- Covers the cylinder head and the top of the motor on a compressor. It must lift straight off with no pipe or wire undone.
- Datum: where crank axis and cylinder axis cross; back is toward the fan.
- Cylinder head: up to 190 mm high.
- Left, seen from the front: a hot brass elbow, 162 mm up, reaches 77 mm out. Its pipe leaves 60 mm back and 34 mm up.
- Right: the air filter's neck, 25 mm thick, passes out at the same height as the elbow. It is removed first.
- Capacitor: 45 mm across, 107 mm up, from 61 to 156 mm back, plus 30 mm for its lead.
- Side posts tapped M5: 86 mm out, 40 mm back, 66 mm up.
- Lower cowl: 172 mm wide, its top about 60 mm up, ending 265 mm back. Two screw bosses there, 55 mm each side, 51 mm up; its fan grille must stay open.
- 25 L/s of warm air must escape; no opening may admit a 12 mm finger at the vents.
- 20,000 a year.

Lifting straight off means an open bottom and walls that lean inward toward the top, here by 1.5 degrees. The same lean lets the moulding leave its die. It is flame-retardant PP, 2.5 mm thick.

The side edge runs 52 mm up, above the pipe's exit, so the pipe stays put. At the back the hood laps down over the cowl, cut away round the grille.

The roof is 211 mm high over the head and slopes down toward the fan. The capacitor would break through that slope, so a rounded hump covers it and its lead.

The right wall has a 40 mm hole, 162 mm up, and the filter's neck passes through. The left wall has three slots there instead, 28 mm long and 6 mm wide at 12 mm pitch, like the side vents. They end 6 mm short of the hot elbow's nut, which lies behind closed wall, 6.6 mm inside it.

A 40 mm hole on the left would be a burn hazard: it would let a finger touch the elbow, 10 mm behind the wall's face. The slots' bars stand 7.8 mm off the elbow's body, no closer than the wall is to the nut. That the PP stands the heat at either place is not yet shown: with the hood on, run the compressor at 8 bar until the wall gets no hotter, and measure it beside the nut and on the bars. It must stay below the limit that the PP's maker gives.

Air leaves through 26 front slots, 5 mm wide, and 14 in the right side and 17 in the left, 6 mm wide. Together they open about 6,800 mm², so 25 L/s leaves at 3.7 m/s.

Two screws at the sides and two at the back hold it.

CAD program (CadQuery, mm):

```python
"""Hood."""

from math import cos, radians, sin, tan
import cadquery as cq

HOOD_SCREW = (86, 40, 66)
PORT_Z = 162
SKIN, HOOD_HALF, HOOD_LEAN, WAIST_Z, HUMP_R, HUMP_Z, HUMP_END = 2.5, 89, 1.5, 52, 35, 116, 191
HOOD_ROOF = [(-77, 0), (-71, 211), (34, 211, 22), (99, 145, 45), (267, 86, 22), (268, 0)]
HOOD_EDGE = [(-90, 131), (-64, 131), (34, WAIST_Z), (210, WAIST_Z), (211, 15), (280, 15)]
FRONT_SLOTS, FRONT_PITCH, FRONT_ROWS_Z = 13, 11, (186.5, 154)
SIDE_TOP_Z, SIDE_PITCH = 187, 12
SIDE_SLOTS = [(-45, 22, range(5)), (-39, 11, [5]), (-10, 22, [5, 6]), (-4.5, 11, [7]), (23, 22, range(4, 9))]  # y, length, rows
ELBOW_SLOTS = (-6, 28, range(1, 4))  # likewise, on the far side only; they end short of the elbow's nut
REAR_SCREWS = [(-55, 51), (55, 51)]


def outline(*corners):
    """A polygon from corners (x, y) or (x, y, fillet radius)."""
    points = [c[:2] for c in corners]
    sketch = cq.Sketch().polygon([*points, points[0]])
    for x, y, radius in (c for c in corners if len(c) == 3):
        sketch = sketch.reset().vertices(cq.selectors.NearestToPointSelector((x, y, 0))).fillet(radius)
    return sketch.reset()


def both_sides(side):
    """The corners of a right side, followed by their mirror images."""
    return [*side, *[(-x, *rest) for x, *rest in reversed(side) if x]]


def across(y):
    """The x-z plane at y; it faces forward."""
    return cq.Workplane("XZ", origin=(0, y, 0))


def along(x):
    """The y-z plane at x; it faces right."""
    return cq.Workplane("YZ", origin=(x, 0, 0))


def ear(radius, reach, flare=6):
    """A round-ended lug that flares toward its root, which lies at -x."""
    a = radians(flare)
    x, y, root = radius * sin(a), radius * cos(a), radius / cos(a) + reach * tan(a)
    return (
        cq.Sketch()
        .segment((x, y), (-reach, root))
        .segment((-reach, root), (-reach, -root))
        .segment((-reach, -root), (x, -y))
        .arc((x, -y), (radius, 0), (x, y))
        .assemble()
    )


def hood_body(inset):
    """The hood as a solid, its faces moved in by inset."""
    half, lean = HOOD_HALF - inset, tan(radians(HOOD_LEAN))
    profile = outline(*HOOD_ROOF)
    if inset:
        profile = cq.Sketch().face(profile.wires().val().offset2D(-inset, "intersection")[0])

    end = HUMP_END - inset
    behind = cq.Plane(origin=(0, end, HUMP_Z - 41), xDir=(1, 0, 0), normal=(0, -1, -0.03))
    hump = (
        cq.Workplane(cq.Plane(origin=(0, end, HUMP_Z), xDir=(0, 0, 1), normal=(0, -1, 0)))
        .placeSketch(ear(HUMP_R - inset, 40))
        .extrude(110)
        .intersect(cq.Workplane(behind).rect(200, 400).extrude(150))
        .faces(">Y")
        .edges("not <Z")
        .fillet(4 - inset)
    )

    section = outline(*both_sides([(half - (220 - WAIST_Z) * lean, 220), (half + (WAIST_Z + 10) * lean, -10)]))
    body = (
        along(-100)
        .placeSketch(profile)
        .extrude(200)
        .intersect(across(300).placeSketch(section).extrude(400))
    )
    brow = body.edges("|X").edges(">Z").edges("<Y").vals()
    rims = [e for e in body.faces("<X or >X").edges().vals() if e.Center().z > 5]
    return body.newObject(brow + rims).fillet(10 - inset).union(hump)


def hood_opening():
    """All that lies below the hood's edge."""
    below = along(-120).placeSketch(outline(*HOOD_EDGE, (280, -20), (-90, -20))).extrude(240)
    notch = across(280).placeSketch(outline(*both_sides([(68, 44, 8), (72, -20)]))).extrude(40)
    return below.union(notch)


cheek = hood_body(-0.8).intersect(
    along(-120).placeSketch(outline(HOOD_EDGE[3], (280, 30), (280, 10), (205, 10))).extrude(240)
)
hood = hood_body(0).union(cheek).cut(hood_body(SKIN)).cut(hood_opening())

front = [((i - (FRONT_SLOTS - 1) / 2) * FRONT_PITCH, z) for z in FRONT_ROWS_Z for i in range(FRONT_SLOTS)]
hood = hood.cut(across(-60).pushPoints(front).slot2D(25, 5, 90).extrude(20))

for y, length, rows in SIDE_SLOTS:
    places = [(y, SIDE_TOP_Z - row * SIDE_PITCH) for row in rows]
    hood = hood.cut(along(-100).pushPoints(places).slot2D(length, 6).extrude(200))
# for the filter's neck; on the far side slots keep fingers off the hot elbow
hood = hood.cut(along(0).center(0, PORT_Z).circle(20).extrude(100))
y, length, rows = ELBOW_SLOTS
places = [(y, SIDE_TOP_Z - row * SIDE_PITCH) for row in rows]
hood = hood.cut(along(-100).pushPoints(places).slot2D(length, 6).extrude(100))
hood = hood.cut(along(-100).center(*HOOD_SCREW[1:]).circle(5.5 / 2).extrude(200))

hood = hood.cut(across(275).pushPoints(REAR_SCREWS).circle(4.6 / 2).extrude(20))

result = hood
```
